A robot turns its 20 mm tool shaft through a ball spline, and this hub joins the spline's nut to the belt wheel with up to 0.9 N m, while the shaft slides through. From the nut's lower end, the nut is 35 mm in diameter and 63 mm long, with a dimple for an M4 screw 51.5 mm up; two thin bearings, 45 x 58 x 7 mm with inner rings 49.5 mm across, start at 7 and 40 mm; the belt wheel, bored 45.04 mm, reaches from 47 to 70 mm and has an access hole over the dimple; and a sensor disc lies on top at 70 mm, with three M3 screws on a 14.5 mm radius. The lowest 7 mm turn in a fixed opening of 52 mm; annual quantity 400.

All the neighbours are round and share one axis, so the hub is turned from bar. Between nut and bearings only 5 mm of wall remain. I choose 7075-T6 so that this wall holds a sound M4 thread.

One journal of 45.01 mm runs from 7 to 70 mm and carries both bearings and the wheel. The bearings grip it lightly. A collar of 49 mm below them touches only the inner ring, and clears the fixed opening by 1.5 mm all round.

The nut slides into a bore of 35.02 mm from below and stops at a 7 mm web. An M4 screw passes the wheel, threads through the wall and enters the nut's dimple. At a radius of 17.5 mm, 0.9 N m puts 51 N on its tip.

The web has a 22 mm hole, which leaves 1 mm round the shaft, and takes the disc's three M3 threads.

CAD program (FreeCAD, mm):

```python
"""Spline hub."""

import math

import FreeCAD as App
import Part
from FreeCAD import Vector

LEAD = 0.5  # chamfer at the bore's mouth, the collar's lower edge and the journal's top
SHAFT_D = 20
SPLINE_D = 35
SPLINE_L = 63
HUB_TOP = 70
KEY_Z = 51.5
R_BEARINGS = (7, 40)
DISC_SCREWS = [(14.5 * math.cos(math.radians(a)), 14.5 * math.sin(math.radians(a))) for a in (90, 210, 330)]
BEARINGS = {"608": (8, 22, 7, 12.5), "688": (8, 16, 5, 10.6), "6900": (10, 22, 6, 13.8), "6809": (45, 58, 7, 49.5)}
PRESS_JOURNAL = {name: BEARINGS[name][0] + grip for name, grip in (("688", 0.005), ("6809", 0.01))}  # k5


def turned(*profile):
    """A round solid about z from its (radius, z) profile."""
    points = [Vector(x, 0, z) for x, z in profile]
    face = Part.Face(Part.makePolygon(points + points[:1]))
    return face.revolve(Vector(0, 0, 0), Vector(0, 0, 1), 360)


r, bore = PRESS_JOURNAL["6809"] / 2, SPLINE_D / 2 + 0.01
hub = turned((bore + LEAD, 0), (r + 1.5, 0), (r + 2, LEAD), (r + 2, R_BEARINGS[0]), (r, R_BEARINGS[0]), (r, HUB_TOP - LEAD), (r - LEAD, HUB_TOP),
             (SHAFT_D / 2 + 1, HUB_TOP), (SHAFT_D / 2 + 1, SPLINE_L), (bore, SPLINE_L), (bore, LEAD))
holes = [Part.makeCylinder(3 / 2, HUB_TOP - SPLINE_L + 2, Vector(x, y, SPLINE_L - 1)) for x, y in DISC_SCREWS]
holes.append(Part.makeCylinder(4 / 2, 6 + 1, Vector(0, -r - 1, KEY_Z), Vector(0, 1, 0)))
for hole in holes:
    hub = hub.cut(hole)

result = hub
Part.show(result)
```
